The body of an underwater thruster holds motor, drive and propeller bearings, and hangs from a vehicle. Sizes in mm: x along the shaft from the end plate's face, z up from the shaft.
- End plate: 120 spigot, 10 long; M5 screws at y ±29, z 66.5 and y ±14, z -70.5.
- Stator: 118 across, x 26 to 116; windings 12 beyond each end; leads go up.
- Bearing housing: 76 spigot, x 149 to 173; flange at 173; M5 screws on radius 44.5, on the diagonals.
- Four radial struts there, 10 across, x 157, feet at radius 40.5.
- Lid at z 157: M5 on 146 x 60, M8 vehicle bolts on 146 x 90, centred on x 78.5.
- Upright board, 124 x 78; six TO-247 switches, 18 apart, 25 W each.
- Side ports: M16 x 1.5, G1/4.
- Thrust 981 N; oil within 0.7 bar of the sea.
- 300 a year.

Oil balances the sea, so the walls only carry thrust: 981 N at 157 mm is 154 N·m, or about 530 N at each of two M8 holes. That suits a thin casting. Milling from solid would turn over 15 kg of block into 2.3 kg, so I sand-cast A356 and machine mainly seats, bores and ports.

The mould parts on the shaft's upright plane, with 1.5° of draft. The barrel is 131 mm across, which leaves 6.5 mm round the stator, and ends in a ball that leads water to the propeller. The board stands on edge in a column 44 mm wide, which swells to 88 mm for switches and ports. A shelf in its side takes the switches, with 5 mm of metal between shelf and sea beside them.

Two windows, 22 × 24 mm, let leads and oil down to the stator. A vent port has a riser from just under the lid, where air would collect. The lid's seal runs inside all eight bolt holes.

CAD program (CadQuery, mm):

```python
"""Housing."""

import math
import cadquery as cq

POD_R, POD_STRAIGHT, POD_L = 65.5, 132, 173  # a barrel that ends in a ball of its own radius
POD_EDGE = 1.5  # its chamfer; the lugs lie back as far
BLEND, CAST_EDGE, DRAFT = 3, 2, 1.5  # inside blends, outside edges and draft of the casting
SLOPE = math.tan(math.radians(DRAFT))
MOUTH_D, MOUTH_L = 120, 12  # seat of the end plate
ROOM_D, ROOM_END, ROOM_BLEND = 113, 147, 8  # room for the front windings and leads
NECK_D = 76  # seat of the bearing housing
TOP_LUG_W, TOP_LUG_Z, TOP_BOLT_Y, TOP_BOLT_Z = 68, 72, 29, 66.5
LOW_LUG_W, LOW_LUG_Z, LOW_BOLT_Y, LOW_BOLT_Z = 40, -76, 14, -70.5
LUG_L, LUG_R, LUG_CROWN, LUG_BLEND = 15, 5, 1.2, 1.5
LUG_PAD_D = 8.5  # stands level with the rim round each screw
LUGS = [(TOP_LUG_W, TOP_LUG_Z), (LOW_LUG_W, LOW_LUG_Z)]
LUG_BOLTS = [(side * y, z) for y, z in ((TOP_BOLT_Y, TOP_BOLT_Z), (LOW_BOLT_Y, LOW_BOLT_Z)) for side in (-1, 1)]
BOX_X, BOX_L, BOX_W, BOX_END_R, BOX_CORNER = 78.5, 141, 44, 80, 8
FLANGE_L, FLANGE_W, FLANGE_R, FLANGE_Z, FLANGE_T = 159, 106, 5, 157, 9
FLANGE_BLEND = 2
LID_PITCH, MOUNT_PITCH, MOUNT_HOLE = (146, 60), (146, 90), 8.5  # M5 lid screws; M8 bolts into the vehicle
MOUNT_SEAT_D, MOUNT_SEAT_DEPTH, MOUNT_SEAT_R = 15, 0.5, 5  # flats under the flange for M8 cap screws on DIN 433 washers
SEAL_L, SEAL_W, SEAL_END_R, SEAL_CORNER, SEAL_GROOVE_W, SEAL_GROOVE_DEPTH = 142, 86, 85, 14, 3.3, 1.9
BULGE_L, BULGE_Y, BULGE_Z, BULGE_R = 119, -44, 123.5, 9
PAD_X, PAD_L, PAD_Y, PAD_Z, PAD_R = 103, 76, 44, 104, 14
EAR_X, EAR_W, EAR_Z, EAR_T = -5, 22, 127, 6
EAR_HOLE, EAR_HOLE_X = 6.6, -6  # for an anode
WELL_L, WELL_W, WELL_CORNER, WELL_Z = 132, 34, 5, 68  # the board's well
SHELF_L, SHELF_Y, SHELF_Z, SHELF_R = 110, -39, 135, 4  # the power switches' shelf
BAY_X, BAY_L, BAY_Y, BAY_Z = 102, 66, 30, 110  # the pocket behind the ports
WINDOWS_X, WINDOW_L, WINDOW_W = (27, 131), 22, 24  # lead and oil ways to the stator
BOSS_D, BOSS_Y, BOSS_Z, REST_PITCH, EARTH_X = 12, 10, 74, 60, 67  # three on the well's floor, for the board's rests and the earth
PORT_Z, PORT_FACE_D, PORT_FACE_Y = 123.5, 30, 42
CONNECTOR_X = 122
CONNECTOR_THREAD = 16
HOSE_X = 85
HOSE_THREAD = 13.157
VENT_X, VENT_Z, VENT_FACE_D, VENT_TAPPED = 103.5, 140, 12, (6.5, 8)  # bleed screw of the stator room
RISER_Y, RISER_GROOVE = 35.3, 1  # a drilling and a groove lead to it from just under the lid
STRUTS = 4
STRUT_X = 157
POST_FOOT_D = 10
POST_SEAT_R = 40.5  # the foot stands 20 deep on its socket's floor, and a screw of the bearing housing runs through it as through a cross dowel
DIAGONALS = [45 + 360 * k / STRUTS for k in range(STRUTS)]  # struts and the screws of the pod's end
STATOR_X = 26
STATOR_D = 118
STACK_L = 90
CARTRIDGE_SCREW_R = 44.5
OIL_PASSAGE_D = 3
FIT = 0.05
LEAD_IN = 1
EDGE = 0.5
BREAK, CAST_BREAK = 0.3, 0.8  # on the cut edges of flange, lugs, ear and lid that a hand meets, and where the flange's outline meets its cast underside
STATOR_SEAT_D = STATOR_D + FIT
CLEARANCE = {3: 3.2, 4: 4.5, 5: 5.5, 6: 6.4}
PITCH = {3: 0.5, 4: 0.7, 5: 0.8, 6: 1, 8: 1}  # M8 is the fine one
TAPPED = {3: (7, 8), 4: (9.5, 11), 5: (10, 11.5), 6: (9, 10.5), 8: (8.5, 13)}  # depth of thread and of tap drill
WASHER_D = 10
SWITCHES, SWITCH_PITCH, SWITCH_Y = 6, 18, -30.5
SWITCHES_X = [BOX_X + (k - (SWITCHES - 1) / 2) * SWITCH_PITCH for k in range(SWITCHES)]
RESTS, EARTH = [(BOX_X + side * REST_PITCH / 2, BOSS_Y) for side in (-1, 1)], (EARTH_X, BOSS_Y)
BOSSES = [*RESTS, EARTH]
PORTS = [(CONNECTOR_X, PORT_Z, PORT_FACE_D, CONNECTOR_THREAD), (HOSE_X, PORT_Z, PORT_FACE_D, HOSE_THREAD), (VENT_X, VENT_Z, VENT_FACE_D, 6)]
UNDER_FLANGE = FLANGE_Z - FLANGE_T


def polar(radius, degrees):
    return radius * math.cos(math.radians(degrees)), radius * math.sin(math.radians(degrees))


def tapped_hole(d, depths=None):
    """A blind metric hole down from z = 0: its thread, and the tap drill's 140 degree point."""
    (thread, drill), core = depths or TAPPED[d], (d - PITCH[d]) / 2
    return (
        cq.Workplane("XZ")
        .polyline([(0, 0), (0, -drill - core * math.tan(math.radians(20))), (core, -drill), (core, -thread), (d / 2, -thread), (d / 2, 0)])
        .close()
        .revolve(360, (0, 0, 0), (0, 1, 0))
    )


def racetrack(length, width, end_r, corner, z, height):
    """An upright block with bowed ends and round corners."""
    x, y = length / 2 - end_r + math.sqrt(end_r**2 - (width / 2) ** 2), width / 2
    return (
        cq.Workplane("XY", origin=(BOX_X, 0, z))
        .moveTo(-x, -y)
        .lineTo(x, -y)
        .threePointArc((length / 2, 0), (x, y))
        .lineTo(-x, y)
        .threePointArc((-length / 2, 0), (-x, -y))
        .close()
        .extrude(height)
        .edges("|Z")
        .fillet(corner)
    )


def rounded_block(x, y, length, width, radius, bottom, top):
    """An upright block with round corners."""
    return cq.Workplane("XY", origin=(x, y, bottom)).rect(length, width).extrude(top - bottom).edges("|Z").fillet(radius)


def lug_outline(width, z, foot=0, x=0):
    """The end plate's lug as the casting has it, crowned for draft; open at its foot."""
    half, up = width / 2, math.copysign(1, z)
    top = abs(z) + LUG_CROWN / 2
    crown_r = (half**2 + LUG_CROWN**2) / (2 * LUG_CROWN)
    center = top - crown_r
    corner_y = half - LUG_R
    corner_z = center + math.sqrt((crown_r - LUG_R) ** 2 - corner_y**2)
    reach = crown_r / (crown_r - LUG_R)
    crown_y, crown_z = reach * corner_y, center + reach * (corner_z - center)
    return (
        cq.Workplane("YZ", origin=(x, 0, 0))
        .moveTo(half, up * foot)
        .lineTo(half, up * corner_z)
        .tangentArcPoint((crown_y, up * crown_z), relative=False)
        .threePointArc((0, up * top), (-crown_y, up * crown_z))
        .tangentArcPoint((-half, up * corner_z), relative=False)
        .lineTo(-half, up * foot)
    )


def side_swelling(x, length, z, radius, y, edge):
    """A drafted swelling on the box's side, from under the flange down to z and out to y."""
    def section(grow):
        return cq.Sketch().rect(length + 2 * grow, FLANGE_W + 2 * grow).vertices().fillet(radius + grow)

    root = math.copysign(BOX_W / 2 - BOX_CORNER / 2, y)
    above = cq.Workplane("XY", origin=(x, 0, FLANGE_Z - 1)).box(2 * FLANGE_L, 2 * FLANGE_W, FLANGE_W, centered=(True, True, False))
    return (
        cq.Workplane("XZ", origin=(x, root, z + FLANGE_W / 2))
        .placeSketch(section(SLOPE * abs(y - root)), section(0).moved(cq.Location(cq.Vector(0, 0, root - y))))
        .loft()
        .faces(">Y" if y > 0 else "<Y")
        .edges()
        .fillet(edge)
        .cut(above)
    )


def seams(body, old, new):
    """The edges along which the faces of new meet those of old."""
    shells = [old.shells().val(), new.shells().val()]

    def on_both(edge):
        points = [cq.Vertex.makeVertex(*edge.positionAt(t).toTuple()) for t in (0.2, 0.5, 0.8)]
        return all(shell.distance(p) < 1e-3 for p in points for shell in shells)

    return body.edges().filter(on_both)


def flange_blank():
    """Drafted below, but flat under the lid's nuts."""
    under, a, b = UNDER_FLANGE, LID_PITCH[1] / 2 - WASHER_D / 2, LID_PITCH[1] / 2 + WASHER_D / 2
    half = [(a, under), (b, under), (FLANGE_W, under + SLOPE * (FLANGE_W - b)), (FLANGE_W, FLANGE_Z + FLANGE_T)]
    section = (
        cq.Workplane("YZ")
        .polyline([(0, under - SLOPE * a), *half, *[(-y, z) for y, z in reversed(half)]])
        .close()
        .extrude(2 * FLANGE_L, both=True)
    )

    def under_outline(edge):
        c = edge.Center()
        return c.z < under + 1 and (abs(c.x - BOX_X) > 1 or abs(c.y) > FLANGE_W / 2 - 1)

    return (
        rounded_block(BOX_X, 0, FLANGE_L, FLANGE_W, FLANGE_R, FLANGE_Z - 2 * FLANGE_T, FLANGE_Z)
        .intersect(section)
        .faces(">Z")
        .edges()
        .chamfer(BREAK)
        .edges()
        .filter(under_outline)
        .chamfer(CAST_BREAK)
    )


def housing_outside():
    """The casting's outside, parted at y = 0."""
    body = (
        cq.Workplane("XY")
        .moveTo(0, 0)
        .lineTo(0, POD_R)
        .lineTo(POD_STRAIGHT, POD_R)
        .tangentArcPoint((POD_L, math.sqrt(POD_R**2 - (POD_L - POD_STRAIGHT) ** 2)), relative=False)
        .lineTo(POD_L, 0)
        .close()
        .revolve(360, (0, 0, 0), (1, 0, 0))
    )
    column = racetrack(BOX_L, BOX_W, BOX_END_R, BOX_CORNER, POD_R / 2, FLANGE_Z - 1 - POD_R / 2)
    fall = SLOPE * EAR_W
    ear_section = (
        cq.Workplane("YZ")
        .polyline([(0, EAR_Z), (EAR_W, EAR_Z + fall), (EAR_W, EAR_Z + EAR_T - fall), (0, EAR_Z + EAR_T), (-EAR_W, EAR_Z + EAR_T - fall), (-EAR_W, EAR_Z + fall)])
        .close()
        .extrude(2 * EAR_W, both=True)
    )
    ear = cq.Workplane("XY", origin=(EAR_X + EAR_W / 2, 0, EAR_Z - 1)).slot2D(2 * EAR_W, EAR_W).extrude(EAR_T + 2).intersect(ear_section)

    for feature, blend in ((column, BLEND), (side_swelling(BOX_X, BULGE_L, BULGE_Z, BULGE_R, BULGE_Y, BLEND + 1), BLEND),
                           (side_swelling(PAD_X, PAD_L, PAD_Z, PAD_R, PAD_Y, CAST_EDGE), CAST_EDGE), (ear, CAST_EDGE)):
        old = body
        body = old.union(feature)
        body = seams(body, old, feature).filter(lambda e: e.positionAt(0.5).z < FLANGE_Z - FLANGE_T / 4).fillet(blend)

    for width, z, bolt_y in ((TOP_LUG_W, TOP_LUG_Z, TOP_BOLT_Y), (LOW_LUG_W, LOW_LUG_Z, LOW_BOLT_Y)):
        flat = bolt_y - WASHER_D / 2
        back = (  # drafted behind, but flat under the nuts
            cq.Workplane("XY")
            .polyline([(0, -width), (LUG_L, -width), (LUG_L, -flat), (LUG_L + SLOPE * flat, 0), (LUG_L, flat), (LUG_L, width), (0, width)])
            .close()
            .extrude(2 * POD_R, both=True)
        )
        lug = lug_outline(width, z).close().extrude(LUG_L + SLOPE * flat).faces(">X").edges().fillet(CAST_EDGE).intersect(back)
        old = body
        body = old.union(lug)
        body = seams(body, old, lug).filter(lambda e: e.positionAt(0.5).x > EDGE).fillet(LUG_BLEND)

    old, flange = body, flange_blank()
    body = old.union(flange)
    return seams(body, old, flange).fillet(FLANGE_BLEND)


def box_rooms():
    """The board's well with its floor bosses, the switches' shelf and the bay behind the ports."""
    top = FLANGE_Z + 1
    well = racetrack(WELL_L, WELL_W, BOX_END_R, WELL_CORNER, WELL_Z, top - WELL_Z).faces("<Z").edges().fillet(BLEND)
    shelf = rounded_block(BOX_X, SHELF_Y / 2, SHELF_L, -SHELF_Y, SHELF_R, SHELF_Z, top)
    bay = rounded_block(BAY_X, BAY_Y / 2, BAY_L, BAY_Y, SHELF_R, BAY_Z, top).faces("<Z").edges().fillet(BLEND)
    floor = cq.Workplane("XY", origin=(0, 0, WELL_Z))
    bosses = floor.pushPoints(BOSSES).circle(BOSS_D / 2).extrude(BOSS_Z - WELL_Z)
    ties = (  # each is tied to the wall
        cq.Workplane("XY", origin=(0, 0, WELL_Z))
        .pushPoints([(x, y + BOSS_D / 2) for x, y in BOSSES])
        .rect(BOSS_D, BOSS_D)
        .extrude(BOSS_Z - 1 - WELL_Z)
    )
    rooms = well.union(shelf).union(bay).cut(bosses).cut(ties)
    for x in WINDOWS_X:
        rooms = rooms.union(rounded_block(x, 0, WINDOW_L, WINDOW_W, WELL_CORNER, NECK_D / 2 + BLEND, WELL_Z + BLEND))
    return rooms


def motor_room():
    """The bores for end plate, stator, front windings and bearing housing, along x."""
    step = (MOUTH_D - STATOR_SEAT_D) / 2
    return (
        cq.Workplane("XY")
        .moveTo(0, 0)
        .lineTo(0, MOUTH_D / 2 + LEAD_IN)  # lead-ins for the O-rings and the stator
        .lineTo(LEAD_IN, MOUTH_D / 2)
        .lineTo(MOUTH_L, MOUTH_D / 2)
        .lineTo(MOUTH_L + step, STATOR_SEAT_D / 2)
        .lineTo(STATOR_X + STACK_L, STATOR_SEAT_D / 2)
        .lineTo(STATOR_X + STACK_L, ROOM_D / 2)
        .lineTo(ROOM_END - ROOM_BLEND, ROOM_D / 2)
        .tangentArcPoint((ROOM_END, ROOM_D / 2 - ROOM_BLEND), relative=False)
        .lineTo(ROOM_END, NECK_D / 2)
        .lineTo(POD_L - LEAD_IN, NECK_D / 2)
        .lineTo(POD_L, NECK_D / 2 + LEAD_IN)
        .lineTo(POD_L, 0)
        .close()
        .revolve(360, (0, 0, 0), (1, 0, 0))
    )


def strut_plane(degrees, radius):
    """On a strut's post at that radius, z outward and x toward the propeller."""
    return cq.Plane(origin=(STRUT_X, *polar(radius, degrees)), xDir=(1, 0, 0), normal=(0, *polar(1, degrees)))


def lug_break(width, z):
    """The chamfer on a lug's relieved face, from one blend round to the other."""
    foot = math.sqrt((POD_R + LUG_BLEND) ** 2 - (width / 2) ** 2)
    edge = lug_outline(width, z, foot, POD_EDGE).wire()
    return (
        cq.Workplane("XY", origin=(POD_EDGE, width / 2, math.copysign(foot, z)))
        .polyline([(-BREAK, -2 * BREAK), (2 * BREAK, BREAK), (-BREAK, BREAK)])
        .close()
        .sweep(edge, transition="transformed")
    )


def broken_hole(d, top, bottom):
    """An upright hole with chamfers at both mouths; they run on past a drafted face."""
    r, wide = d / 2, d / 2 + 2 * BREAK
    return (
        cq.Workplane("XZ")
        .polyline([(0, top + BREAK), (wide, top + BREAK), (r, top - BREAK), (r, bottom + BREAK), (wide, bottom - BREAK), (0, bottom - BREAK)])
        .close()
        .revolve(360, (0, 0, 0), (0, 1, 0))
    )


def make_housing():
    relief = (  # relieves the lugs and leaves the rim
        cq.Workplane("XY")
        .polyline([(0, POD_R - POD_EDGE), (POD_EDGE, POD_R), (POD_EDGE, POD_R + LUG_L), (0, POD_R + LUG_L)])
        .close()
        .revolve(360, (0, 0, 0), (1, 0, 0))
    )
    housing = housing_outside().cut(relief).cut(motor_room()).cut(box_rooms())

    housing = housing.union(cq.Workplane("YZ").pushPoints(LUG_BOLTS).circle(LUG_PAD_D / 2).extrude(POD_EDGE))
    housing = housing.cut(cq.Workplane("YZ").pushPoints(LUG_BOLTS).circle(CLEARANCE[5] / 2).extrude(LUG_L + 1))
    housing = housing.cut(
        cq.Workplane("YZ", origin=(STRUT_X, 0, 0))
        .pushPoints([polar(CARTRIDGE_SCREW_R, a) for a in DIAGONALS])
        .circle(CLEARANCE[5] / 2)
        .extrude(POD_L - STRUT_X)
    )
    for lug in LUGS:
        housing = housing.cut(lug_break(*lug))
    for a in DIAGONALS:
        housing = housing.cut(cq.Workplane(strut_plane(a, POST_SEAT_R)).circle(POST_FOOT_D / 2).extrude(POD_R - POST_SEAT_R))

    for end in (-1, 1):  # seats for the mounting bolts
        seat_y = (MOUNT_PITCH[1] + MOUNT_SEAT_D) / 2
        housing = housing.cut(
            cq.Workplane("YZ", origin=(BOX_X + end * (MOUNT_PITCH[0] - MOUNT_SEAT_D) / 2, 0, UNDER_FLANGE + MOUNT_SEAT_DEPTH - MOUNT_SEAT_R))
            .pushPoints([(-seat_y, 0), (seat_y, 0)])
            .slot2D(2 * MOUNT_SEAT_D + 2 * MOUNT_SEAT_R, 2 * MOUNT_SEAT_R)
            .extrude(end * MOUNT_SEAT_D)
        )

    outer, inner = [  # the lid's seal groove
        racetrack(SEAL_L + 2 * grow, SEAL_W + 2 * grow, SEAL_END_R + grow, SEAL_CORNER + grow, FLANGE_Z - SEAL_GROOVE_DEPTH, SEAL_GROOVE_DEPTH)
        for grow in (SEAL_GROOVE_W / 2, -SEAL_GROOVE_W / 2)
    ]
    housing = housing.cut(outer.cut(inner))

    housing = housing.cut(
        cq.Workplane("XY", origin=(BOX_X, 0, FLANGE_Z)).rarray(*LID_PITCH, 2, 2).circle(CLEARANCE[5] / 2).extrude(-FLANGE_T - 1)
    )
    mount_hole = broken_hole(MOUNT_HOLE, FLANGE_Z, UNDER_FLANGE + MOUNT_SEAT_DEPTH)
    for x in (-MOUNT_PITCH[0] / 2, MOUNT_PITCH[0] / 2):
        for y in (-MOUNT_PITCH[1] / 2, MOUNT_PITCH[1] / 2):
            housing = housing.cut(mount_hole.translate((BOX_X + x, y, 0)))
    housing = housing.cut(broken_hole(EAR_HOLE, EAR_Z + EAR_T, EAR_Z).translate((EAR_HOLE_X, 0, 0)))

    for x in SWITCHES_X:
        housing = housing.cut(tapped_hole(3).translate((x, SWITCH_Y, SHELF_Z)))
    for x, y in BOSSES:
        housing = housing.cut(tapped_hole(4).translate((x, y, BOSS_Z)))

    for x, z, face, thread in PORTS:
        port = (x, PORT_FACE_Y, z)
        housing = housing.cut(cq.Workplane("ZX", origin=port).circle(face / 2).extrude(PAD_Y - PORT_FACE_Y))
        if x == VENT_X:
            housing = housing.cut(tapped_hole(thread, VENT_TAPPED).rotate((0, 0, 0), (1, 0, 0), -90).translate(port))
        else:
            housing = housing.cut(cq.Workplane("ZX", origin=port).circle(thread / 2).extrude(-(PORT_FACE_Y - BAY_Y + 1)))

    riser = cq.Workplane("XY", origin=(VENT_X, RISER_Y, FLANGE_Z)).circle(OIL_PASSAGE_D / 2).extrude(VENT_Z - FLANGE_Z)
    groove = cq.Workplane("XY", origin=(VENT_X, BAY_Y - 1, FLANGE_Z - RISER_GROOVE)).box(
        OIL_PASSAGE_D, RISER_Y - BAY_Y + 1, RISER_GROOVE, centered=(True, False, False)
    )
    return housing.cut(riser).cut(groove)


result = make_housing()
```
